In a three-jaw puller, this disc travels along the screw and wedges the upper ends of the jaws outward, so that the hooks close on the work. Datum: its underside and the screw's axis.

- Runs on an M16 × 2 screw.
- Three jaws, 13 mm thick and 120° apart, bear on its rim at a radius of 55 mm. Each pushes inward with up to 24 kN, at any point round the rim.
- A 30 mm hexagon nut of 42CrMo4 sits on top and must turn with it as one, on a continuous thread.
- It is also turned by hand, with oily fingers.
- At most 13 mm thick under the nut, since it takes up screw travel.
- The whole tool is carried about, so mass counts.
- Make 6,000 a year.

The disc is laser cut from 42CrMo4 plate, so the slots come with the outline. It is then turned to 10 mm thick and 110 mm across, with the rim edges rounded at 2 mm where the jaws ride.

Three curved slots, 17 mm wide, give the fingers a hold and take out 186 g. They leave a 10 mm rim and spokes of about 24 mm. The worst push is 24 kN on the rim over the middle of a slot. I estimate 820 MPa there against a yield of about 1,200, still to be tested.

A boss 1.5 mm high carries the nut. Its 38 mm top leaves 4 mm outside each flat for a weld. Disc and nut are welded after tumbling has broken the slot edges, then tapped in one pass, hardened and blackened together.

CAD program (FreeCAD, mm):

```python
"""Locking disc."""

import math

import FreeCAD as App
import Part
from FreeCAD import Vector

LEGS = 3
THREAD_D = 16
THREAD_SINK = 17.5
DISC_D, DISC_T, DISC_EDGE = 110, 10, 2
DISC_BOSS_D, DISC_BOSS_TOP, DISC_BOSS_H = 50, 38, 1.5
SLOT_R, SLOT_W, SLOT_ARC = 36.5, 17, 52
LEG_ANGLES = [k * 360 / LEGS for k in range(LEGS)]

disc = Part.makeCylinder(DISC_D / 2, DISC_T)
rims = [e for e in disc.Edges if isinstance(e.Curve, Part.Circle)]
disc = disc.makeFillet(DISC_EDGE, rims)
boss = Part.makeCone(
    DISC_BOSS_D / 2, DISC_BOSS_TOP / 2, DISC_BOSS_H, Vector(0, 0, DISC_T)
)
disc = disc.fuse(boss)

# tapped in one pass with the nut
bore = Part.makeCylinder(THREAD_D / 2, DISC_T + DISC_BOSS_H)
sink = Part.makeCone(THREAD_SINK / 2, THREAD_D / 2, (THREAD_SINK - THREAD_D) / 2)
disc = disc.cut(bore.fuse(sink))

# arc slot about +x, with round ends
half = math.radians(SLOT_ARC / 2)
c, s = math.cos(half), math.sin(half)
r_in, r_out = SLOT_R - SLOT_W / 2, SLOT_R + SLOT_W / 2
tip_x = SLOT_R * c - SLOT_W / 2 * s
tip_y = SLOT_R * s + SLOT_W / 2 * c
out_lo, out_hi = Vector(r_out * c, -r_out * s, 0), Vector(r_out * c, r_out * s, 0)
in_lo, in_hi = Vector(r_in * c, -r_in * s, 0), Vector(r_in * c, r_in * s, 0)
outline = Part.Wire([
    Part.Arc(out_lo, Vector(r_out, 0, 0), out_hi).toShape(),
    Part.Arc(out_hi, Vector(tip_x, tip_y, 0), in_hi).toShape(),
    Part.Arc(in_hi, Vector(r_in, 0, 0), in_lo).toShape(),
    Part.Arc(in_lo, Vector(tip_x, -tip_y, 0), out_lo).toShape(),
])
slot = Part.Face(outline).extrude(Vector(0, 0, DISC_T))
for angle in LEG_ANGLES:
    disc = disc.cut(slot.rotated(Vector(0, 0, 0), Vector(0, 0, 1), angle))

result = disc.removeSplitter()
Part.show(result)
```
